A warehouse robot's two drive wheels sit on rockers and need more load on the floor. Each rocker takes five equal ballast pieces, stacked flat on its side.

Requirements, measured from the midpoint between the rocker's two threads:
- The threads are M8, 44 mm apart on a level line. Two long screws go through the whole stack.
- The five pieces together weigh at least 4 kg.
- The drive wheel's rim passes 51 mm to one side, and a castor swings past on the other. With the rocker's movement, 48 mm is free each way.
- 52 mm is free above and below.
- The stack may stand 62 mm off the rocker, where the lower edge of the robot's side cover begins.
- Indoor use, on a dusty floor.
- 300 pieces a year.

Five pieces in 62 mm may be up to 12.4 mm thick each, and each must weigh 0.8 kg. Steel does that in the free window; aluminium would reach only a third of the mass.

I cut them by laser from 12 mm S235 plate, 90 x 98 mm. One piece is 8,660 mm² x 12 mm x 7.85 g/cm³ = 0.82 kg, so the stack weighs 4.1 kg and is 60 mm deep. To the sides 3 mm stays free of the 48, and above and below 3 mm of the 52.

Two 9 mm holes, 44 mm apart, pass the M8 screws with 1 mm of play. The corners have a radius of 6 mm, which makes the pieces safer to handle. The outline's cut edges are chamfered by 0.3 mm on both faces before plating, since a burr cuts hands and holds the faces apart. The holes are deburred too, but that needs no set size, so their edges are drawn sharp. The outline is symmetrical, so a piece fits either way round and on either rocker. Zinc plating keeps rust off. Nothing needs machining, since the faces only lie on one another.

The part in build123d (millimetres):

```python
"""Traction weight."""

import math
from build123d import *

WEIGHT = (90, 98, 12)
WEIGHT_AT = (151, 101)
EDGE_BREAK = 0.3  # chamfer on the cut edges that a hand meets, made before plating
UP = (0, 0, 1)


def chamfered(points):
    """A closed outline in which (r, z, c) is a corner chamfered by c."""
    out = []
    for k, (r, z, *c) in enumerate(points):
        for other in (points[k - 1], points[(k + 1) % len(points)]) if c else ():
            share = c[0] / math.dist((r, z), other[:2])
            out.append((r + (other[0] - r) * share, z + (other[1] - z) * share))
        out += [] if c else [(r, z)]
    return out


def rounded(points):
    """A face in which (x, y, r) is a corner of radius r."""
    face = Face(Wire.make_polygon([p[:2] for p in points]))
    for x, y, r in (p for p in points if len(p) == 3):
        face = face.fillet_2d(r, [face.vertices().sort_by_distance((x, y, 0))[0]])
    return face if face.normal_at().Z > 0 else -face


def oblong(x0, x1, y0, y1, r=0):
    return rounded([(x, y, r) if r else (x, y) for x, y in ((x0, y0), (x1, y0), (x1, y1), (x0, y1))])


def section(points):
    """The half section of a round piece, to be revolved about z."""
    return Face(Wire.make_polygon([(r, 0, z) for r, z in chamfered(points)]))


def facing(at, way):
    """The place of a screw or a drill that goes in at a point, along a way."""
    return Plane(at, z_dir=-Vector(way)).location


def bore_section(hole):
    r, over = hole.d / 2, 0.6
    wall = [(r, over), (r, -hole.depth - over * hole.through)]
    if hole.thread:
        major, length = hole.thread[0] / 2, hole.thread[2]
        wall = [(major, over), (major, -length - over)] if hole.through else [(major, over), (major, -length), (r, -length), wall[1]]
    elif hole.sink:
        wall[:1] = [(hole.sink / 2 + over, over), (r, r - hole.sink / 2)]
    elif hole.seat:
        wall[:1] = [(hole.seat[0] / 2, over), (hole.seat[0] / 2, -hole.seat[1]), (r, -hole.seat[1])]
    return section([(0, over), *wall, (0, wall[-1][1] - (0 if hole.through else 0.6 * r))])


def drill(holes):
    """Cuts the holes from the piece that is being built."""
    add([Solid.revolve(bore_section(h), 360, Axis.Z).moved(facing(h.at, h.way)) for h in holes], mode=Mode.SUBTRACT)


def rims(face):
    """The edges of a face's outline and of its windows, without those of round holes."""
    return [edge for wire in face.wires() if len(wire.edges()) > 1 for edge in wire.edges()]


def cut_out(outline, circles=(), windows=()):
    """A flat outline less round holes (x, y, d) and windows (x, y, length, width, radius)."""
    with BuildSketch() as flat:
        add(outline)
        for x, y, d in circles:
            with Locations((x, y)):
                Circle(d / 2, mode=Mode.SUBTRACT)
        for x, y, *size in windows:
            with Locations((x, y)):
                RectangleRounded(*size, mode=Mode.SUBTRACT)
    return flat.sketch


def weight_screws(z):
    return [(WEIGHT_AT[0] + x, WEIGHT_AT[1], z) for x in (-22, 22)]


def weight_outline():
    return cut_out(oblong(-WEIGHT[0] / 2, WEIGHT[0] / 2, -WEIGHT[1] / 2, WEIGHT[1] / 2, 6), [(x - WEIGHT_AT[0], 0, 9) for x, _, _ in weight_screws(0)])


outline = weight_outline()
thickness = WEIGHT[2]
holes = ()
broken = True  # the outline's edges on both faces; the holes are only deburred

with BuildPart() as piece:
    extrude(outline, thickness, dir=UP)
    if broken:
        chamfer([edge for face in piece.faces().filter_by(Plane.XY) for edge in rims(face)], EDGE_BREAK)
    if holes:
        drill(holes)

result = piece.part
```
